A light bar on a robot's mast has an acrylic lens, 282 × 44 × 3 with fully round ends, lying behind a slot of 272 × 34 in a rotomoulded nylon cover. This part holds the lens to the inside of the cover and keeps rain out, to IP55. The lens weighs 43 g. Heat and damp make the cover grow up to 1 % more than the lens, and the moulded face isn't perfectly flat. Nothing may show in the slot, and no screw may pierce the lens. 240 a year.

Nylon 6 leaves the mould dry and takes up about 5 % of water outdoors, which lengthens it by some 1.2 %; the acrylic follows by about 0.2 %. Over 282 mm, the 1 % between them is 2.8 mm, so each end of the lens moves about 1.4 mm against the cover. A rigid glue line would crack or pull the lens off. Double-sided acrylic foam tape, 1 mm thick, shears by 1.4 times its thickness, where such tapes bear about three times, and also fills the moulding's unevenness.

The tape is a closed ring, 3 mm wide all round. It follows the lens outside and has no joint where water could creep in. That gives about 18 cm² of bond, ample for a 43 g lens.

Its opening is 276 × 38, larger than the slot. When the cover grows, the tape's back stays with the lens, and with an opening flush with the slot it would show by up to 1.4 mm at each end. So the opening lies 2 mm behind the slot's edge, 1.4 mm for the growth and 0.6 mm for placing by hand.

It is laser-cut in one piece on its liners, which needs no die and lets the fitter place it before peeling.

The part in CadQuery (millimetres):

```python
"""Lens tape."""

import cadquery as cq

TAPE = 1  # double-sided acrylic foam between lens and cover, which heat and damp move against each other
LENS = (272, 34)
LENS_LAP = 5
TAPE_BACK = 2  # from the slot's edge back to the tape, which stays hidden when the cover grows by 1.4 at each end


result = (
    cq.Workplane("XY")
    .slot2D(LENS[0] + 2 * LENS_LAP, LENS[1] + 2 * LENS_LAP)
    .slot2D(LENS[0] + 2 * TAPE_BACK, LENS[1] + 2 * TAPE_BACK)
    .extrude(TAPE)
)
```
